During transport a drone's folded arm, a 50 mm tube, lies in an open clip, and this part keeps it from swinging out. Taking the tube's axis as datum, one jaw of the clip is a plain face 25.1 mm below it and the other a flat face 32 mm above it; both end 17 mm outward of the axis, are 30 mm wide and of glass-filled nylon. At the rear arms the whole clip is mounted upside down. The part sits on the upper jaw, must hold against a 170 N outward pull on rough roads, and must let go by hand below 300 N, in sun, rain and pesticide. Yearly need: 8000.

The tube has to snap past something that yields and then closes behind it. That calls for rubber with a bump, here EPDM of 80 Shore A, which stands weather and water-based spray. Oily concentrates swell it, so spills of those must be rinsed off. The section is the same all along, so lengths of 28 mm are cut from an extruded profile, and they fit on the 30 mm jaw. Each is glued on with a cyanoacrylate made for EPDM, on a roughened and degreased jaw, and pressed down until it sets. Over 25 x 28 mm, even 300 N loads the bond with only 0.43 MPa.

The pad fills the 7 mm between jaw and tube. Near the mouth, 11.5 mm outward of the axis, it swells to a bump whose tip is 22.9 mm above the axis. With the lower jaw at 25.1 mm, the mouth is 48.0 mm for a 50 mm tube, so rubber and jaw must give 2.0 mm.

I estimate 236 N for that, between the two limits; it is to be tested. Even in the finest class, E1 of ISO 3302-1, extruded rubber of this height varies by 0.4 mm either way, which makes it 189 to 284 N. That is why the bump is no higher: with 0.2 mm more it would take 260 N, and 213 to 307 N with the same spread, so the thickest pads would miss the upper limit by 7 N. Class E1 must be ordered with the profile: the usual E2 allows 0.7 mm, which would give 154 to 319 N and miss both limits. The rubber's hardness, which commonly varies by 5 Shore A either way, isn't in these figures and can still take the force past a limit, so the test must take in the hardest thick pads and the softest thin ones. At the drawn size the stowed tube clears the bump by about 0.35 mm, so the rubber isn't held squashed and doesn't take a set. The thickest pads are squeezed by 0.3 mm, 4 % of their 7 mm, and only a part of that stays as set. Beyond the bump the face slopes away and leads the tube in.

The model, in build123d:

```python
"""Clip pad. 80 Shore A. Its bump and the jaw give way to the tube, with an estimated 236 N, and close behind it.
The origin is on the stowed tube's axis: x points out of the clip, y up to the pad's jaw, and z along the tube"""

import math
from build123d import *

DRAFT = 1
TUBE_D = 50
CLIP_JAW, PAD_W, PAD_BUMP = 32, 28, 2.1       # a bump of 2.3 would take the thickest pads past 300 N
sin, cos, tan = (lambda a, f=f: f(math.radians(a)) for f in (math.sin, math.cos, math.tan))
HERE = Location()


def point(place, *xyz):
    return (place * Pos(*xyz)).position


def way(place, *xyz):
    return (point(place, *xyz) - place.position).normalized()


def outline(corners, inset=0):
    """The sketch of an outline, moved in by inset."""
    spots = [Vector(c[0], c[1]) for c in corners]
    hand = math.copysign(1, sum(p.cross(q).Z for p, q in zip(spots, spots[1:] + spots[:1])))
    runs = []
    for corner, before, p, after in zip(corners, spots[-1:] + spots[:-1], spots, spots[1:] + spots[:1]):
        a, b = (p - before).normalized(), (after - p).normalized()
        p += Vector(-a.Y - b.Y, a.X + b.X) * (hand * inset / (1 + a.dot(b)))
        if len(corner) < 3 or not corner[2]:
            runs.append([p])
            continue
        r, half = max(corner[2] - math.copysign(1, a.cross(b).Z * hand) * inset, 0.3), a.get_angle(b) / 2
        runs.append([p - a * r * tan(half), p + (b - a).normalized() * r * (1 / cos(half) - 1), p + b * r * tan(half)])
    edges = []
    for run, following in zip(runs, runs[1:] + runs[:1]):
        edges += [Edge.make_three_point_arc(*run)] if len(run) == 3 else []
        edges += [Edge.make_line(run[-1], following[0])] if (following[0] - run[-1]).length > 1e-6 else []
    return Face(Wire(edges))


def pad(corners, z0, z1, draft=DRAFT, at=HERE, inset=0, lean=0, mode=Mode.ADD):
    """An outline at z0, raised or sunk to z1; it narrows by the draft, and may lean toward y."""
    foot = at * Pos(0, 0, z0) * outline(corners, inset)
    if not draft and not lean:
        return extrude(foot, z1 - z0, dir=way(at, 0, 0, 1), mode=mode)
    return loft([foot, at * Pos(0, (z1 - z0) * tan(lean), z1) * outline(corners, inset + abs(z1 - z0) * tan(draft))], ruled=True, mode=mode)


CLIP_PAD = [(-8, CLIP_JAW), (-8, TUBE_D / 2, 1), (6, TUBE_D / 2, 6), (11.5, TUBE_D / 2 - PAD_BUMP - 0.25, 2), (17, TUBE_D / 2 + 1, 1), (17, CLIP_JAW)]

with BuildPart() as strip:
    pad(CLIP_PAD, -PAD_W / 2, PAD_W / 2, 0)

result = strip.part
```
